Main housing of a rotating lathe chuck; 120 a year. Datum: spindle axis and front face, z = 0. Three stations stand 120° apart at radius 102 mm.

- Front ring: 165.4 mm disc with flats 79.3 mm from the axis at the stations; seat at z −26, spigot 74 mm; three M6 on radius 43.5.
- Each station: round foot 65.9 mm, seat at z −8, four M5 and two M8 screws, the M8 from behind; bronze sleeve 24 mm, pressed in down to z −34.
- Equaliser: 96 mm hub, arms ending in R15 at the stations. Its front face travels from z −54.5 to a flat stop at −34.5 and tilts 0.8°.
- Rear band: spigot 246 mm, ending at z −63; six M8 on a 224 mm circle, one 8 mm dowel.
- Six M12 through-bolts on a 127.2 mm circle.
- Up to 430 N·m tips each foot outward.
- Diameter up to 280 mm; keep it light. An M10 eyebolt lifts the chuck.

Everything meets in this piece: three feet in front, a moving equaliser behind, and registers at both ends. I turn it from 42CrMo4, 254 mm across, then mill it from both sides. That steel suits the threads and the thin places.

The rear cavity follows the equaliser's outline with 2.5 mm of room, so solid steel stays between the arms for the bolts. Its ceiling at z −34.5 is the flat stop. Above it, 8.5 mm of web remains under the front ring and 26.5 mm under each foot, which gives the sleeve its length. Outside the arm tips the wall is 7.5 mm.

Each foot sits in an 8 mm deep round pocket. The M8 heads lie in deep counterbores from behind, under 15.5 mm of steel.

Three 40° bevels take weight off the front rim between the stations. The eyebolt's thread is radial, in the rim. Register and centre bore are ground in one holding, so that ring and band share an axis.

The part in FreeCAD (millimetres):

```python
"""Body."""

import FreeCAD as App
import Part
from FreeCAD import Vector
from math import acos, asin, cos, pi, radians, sin, tan

BREAK = 0.5  # lead-in chamfer
CLEAR = {4: 4.5, 5: 5.5, 6: 6.6, 8: 9, 12: 13.5, 16: 17.5, 20: 21}  # clearance holes
CORE = {4: 3.3, 5: 4.2, 6: 5, 8: 6.8, 10: 8.5, 12: 10.2}  # tap drills
PITCH = {4: 0.7, 5: 0.8, 6: 1, 8: 1.25, 10: 1.5, 12: 1.75, 16: 2, 20: 2.5}  # coarse threads
STATIONS = (0, 120, 240)
STROKE = 20
BODY_R, BODY_BACK, SEAM = 127, -68, 0.2
BEVEL_Y, BEVEL_ANGLE = 87, 40
STATION_R = 102
REGISTER_R, REGISTER_Z = 123, -63
WEB_BORE_R, CAVITY_GAP = 37, 2.5
BODY_SCREW_R, BODY_SCREW_ANGLE, BODY_SCREW_Z, BODY_SCREW_L, BODY_SCREW_BORE = 112, 30, -77, 25, 15  # M8
DOWEL_D = 8
DOWEL_DEPTH = 11
LIFT_ANGLE, LIFT_Z, LIFT_IN = 300, -45, 17  # for an eyebolt DIN 580 M10, over the centre of mass
BALANCE_D, BALANCE_DEPTH, BALANCE_ANGLE = 10, 22, 68  # offsets the lifting thread and the first station's rest pad and finger tip, which are longer than the others'
RING_R = 83
RING_FLAT = 79.5
RING_CORNER = 12
RING_BACK = -26
RING_SCREW_R = 43.5
RING_SCREW_ANGLE = 30
BOLT_R = 63.6
BOLT_ANGLE = 45
FOOT_R = 33
SEAT_Z = -8
FOOT_SCREW_X = 8
FOOT_SCREW_Y = 17
FOOT_SCREW_Z, FOOT_SCREW_L = -1.5, 16
ANCHOR_X = 22.5
ANCHOR_Y = -13
ANCHOR_Z = -23.5
SLEEVE_D = 24
SPIDER_FRONT = -54.5
SPIDER_HUB_R = 48
ARM_TIP_R = 15
ARM_ANGLE = 9
ARM_ROOT = 14
OVER = 1  # blind hole tools stand out of the face they cut
O, X, Z = Vector(0, 0, 0), Vector(1, 0, 0), Vector(0, 0, 1)


def polar(r, angle):
    """A point at r, so many degrees round from the first station."""
    return -r * sin(radians(angle)), r * cos(radians(angle))


def at_stations(points):
    """The points, given for the first station, at all three."""
    return [(x * cos(radians(a)) - y * sin(radians(a)), x * sin(radians(a)) + y * cos(radians(a))) for a in STATIONS for x, y in points]


def level(points, z):
    return [Vector(x, y, z) for x, y in points]


BOLTS = at_stations([polar(BOLT_R, BOLT_ANGLE), polar(BOLT_R, -BOLT_ANGLE)])
BODY_SCREWS = at_stations([polar(BODY_SCREW_R, BODY_SCREW_ANGLE), polar(BODY_SCREW_R, -BODY_SCREW_ANGLE)])
DOWEL = polar(BODY_SCREW_R, 180)
RODS = at_stations([(0, STATION_R)])
FOOT_SCREWS = [(i * FOOT_SCREW_X, j * FOOT_SCREW_Y) for j in (-1, 1) for i in (-j, j)]
SEAT_SCREWS = at_stations([(x, STATION_R + y) for x, y in FOOT_SCREWS])
ANCHORS = [(-ANCHOR_X, ANCHOR_Y), (ANCHOR_X, ANCHOR_Y)]
SEAT_ANCHORS = at_stations([(x, STATION_R + y) for x, y in ANCHORS])
RING_SCREWS = at_stations([polar(RING_SCREW_R, RING_SCREW_ANGLE)])
CEILING_Z = SPIDER_FRONT + STROKE  # the open chuck's equaliser lies flat on it, so all fingers open alike
BALANCE_HOLE = polar(BODY_SCREW_R, BALANCE_ANGLE)


def thread_depth(d, screw_in):
    """A blind thread runs two pitches past the screw's tip."""
    return round(screw_in + 2 * PITCH[d], 1)


def hole_depth(d, screw_in):
    """Its hole is drilled two pitches deeper again."""
    return round(screw_in + 4 * PITCH[d], 1)


BODY_SCREW_IN = BODY_SCREW_Z + BODY_SCREW_L - REGISTER_Z
FOOT_SCREW_IN = FOOT_SCREW_L - (FOOT_SCREW_Z - SEAT_Z)


def turned(corners):
    """A turned piece from its half section, corners as (r, z)."""
    points = [Vector(r, 0, z) for r, z in corners]
    return Part.Face(Part.makePolygon(points + points[:1])).revolve(O, Z, 360)


def drilled(d, depth):
    """A blind hole down from z = 0, with the drill's point."""
    return turned([(0, OVER), (d / 2, OVER), (d / 2, -depth), (0, -depth - d / 2 / tan(radians(70)))])


def tapped(d, screw_in):
    """A blind thread down from z = 0, for a screw that goes so far in."""
    core, end, floor = CORE[d] / 2, -thread_depth(d, screw_in), -hole_depth(d, screw_in)
    return turned([(0, OVER), (d / 2, OVER), (d / 2, end), (core, end), (core, floor), (0, floor - core / tan(radians(70)))])


def from_back(hole, points):
    """The hole, turned over, at each of the points on the register face."""
    return [hole.rotated(O, X, 180).translated(p) for p in level(points, REGISTER_Z)]


def through(r, points):
    """Holes through the whole body."""
    return [Part.makeCylinder(r, OVER - BODY_BACK, p) for p in level(points, BODY_BACK)]


def arc(a, b, c):
    return Part.Arc(a, b, c).toShape()


def line(a, b):
    return Part.LineSegment(a, b).toShape()


def mirrored(points):
    return [(-x, y) for x, y in reversed(points)]


def spider(grow=0.0):
    """The equaliser's outline, or that of the room round it."""
    tip, hub, root, a = ARM_TIP_R + grow, SPIDER_HUB_R + grow, ARM_ROOT - grow, radians(ARM_ANGLE)
    x, y = tip * cos(a), STATION_R + tip * sin(a)
    # the root fillet touches the hub and the arm's side
    b = acos((tip + STATION_R * sin(a) + root) / (hub + root))
    cx, cy = (hub + root) * cos(a + b), (hub + root) * sin(a + b)
    side = [(cx - root * cos(a + t), cy - root * sin(a + t)) for t in (b, b / 2, 0)]
    side.append((x, y))
    p = level(at_stations(side + [(0, STATION_R + tip)] + mirrored(side) + [polar(hub, 60)]), 0)
    p.append(p[0])
    edges = []
    for k in (0, 10, 20):
        edges += [
            arc(p[k], p[k + 1], p[k + 2]),
            line(p[k + 2], p[k + 3]),
            arc(p[k + 3], p[k + 4], p[k + 5]),
            line(p[k + 5], p[k + 6]),
            arc(p[k + 6], p[k + 7], p[k + 8]),
            arc(p[k + 8], p[k + 9], p[k + 10]),
        ]
    return Part.Face(Part.Wire(edges))


def ring_outline(radius, flat):
    """A circle with a flat at each station, which clocks the front ring."""
    c = asin((flat - RING_CORNER) / (radius - RING_CORNER))
    cx, cy = (radius - RING_CORNER) * cos(c), flat - RING_CORNER
    corner = [(cx + RING_CORNER * cos(t), cy + RING_CORNER * sin(t)) for t in (c, (c + pi / 2) / 2, pi / 2)]
    p = level(at_stations(corner + mirrored(corner) + [polar(radius, 60)]), 0)
    p.append(p[0])
    edges = []
    for k in (0, 7, 14):
        edges += [
            arc(p[k], p[k + 1], p[k + 2]),
            line(p[k + 2], p[k + 3]),
            arc(p[k + 3], p[k + 4], p[k + 5]),
            arc(p[k + 5], p[k + 6], p[k + 7]),
        ]
    return Part.Face(Part.Wire(edges))


rim = BODY_BACK + SEAM
body = turned([
    (WEB_BORE_R, 0),
    (BODY_R, 0),
    (BODY_R, rim + BREAK),
    (BODY_R - BREAK, rim),
    (REGISTER_R + BREAK, rim),
    (REGISTER_R, rim + BREAK),
    (REGISTER_R, REGISTER_Z),
    (WEB_BORE_R, REGISTER_Z),
])
for angle in STATIONS:
    bevel = Part.makeBox(2 * BODY_R, BODY_R, BODY_R / 2, Vector(-BODY_R, -BODY_R / 2, 0))
    body = body.cut(bevel.rotated(O, X, BEVEL_ANGLE).translated(Vector(0, -BEVEL_Y, 0)).rotated(O, Z, angle))
body = body.cut(ring_outline(RING_R, RING_FLAT).extrude(Vector(0, 0, RING_BACK)))
body = body.cut(Part.makeCone(WEB_BORE_R, WEB_BORE_R + BREAK, BREAK, Vector(0, 0, RING_BACK - BREAK)))
body = body.cut([Part.makeCylinder(FOOT_R, -SEAT_Z, p) for p in level(RODS, SEAT_Z)])
room = spider(CAVITY_GAP).translated(Vector(0, 0, CEILING_Z))
body = body.cut(room.extrude(Vector(0, 0, BODY_BACK - CEILING_Z)))

sleeve = turned([
    (0, SEAT_Z),
    (SLEEVE_D / 2 + 0.3, SEAT_Z),
    (SLEEVE_D / 2, SEAT_Z - 0.3),
    (SLEEVE_D / 2, BODY_BACK),
    (0, BODY_BACK),
])
body = body.cut([sleeve.translated(p) for p in level(RODS, 0)])
body = body.cut([tapped(5, FOOT_SCREW_IN).translated(p) for p in level(SEAT_SCREWS, SEAT_Z)])
body = body.cut([Part.makeCylinder(BODY_SCREW_BORE / 2, ANCHOR_Z - BODY_BACK, p) for p in level(SEAT_ANCHORS, BODY_BACK)])
body = body.cut(through(CLEAR[8] / 2, SEAT_ANCHORS))
body = body.cut(through(CLEAR[12] / 2, BOLTS))
body = body.cut(from_back(tapped(8, BODY_SCREW_IN), BODY_SCREWS))
body = body.cut(from_back(drilled(DOWEL_D, DOWEL_DEPTH), [DOWEL]))
body = body.cut(through(6 / 2, RING_SCREWS))
lift = tapped(10, LIFT_IN).rotated(O, X, -90).translated(Vector(0, BODY_R, LIFT_Z))
body = body.cut(lift.rotated(O, Z, LIFT_ANGLE))
body = body.cut(from_back(drilled(BALANCE_D, BALANCE_DEPTH), [BALANCE_HOLE]))

result = body.removeSplitter()
Part.show(result)
```
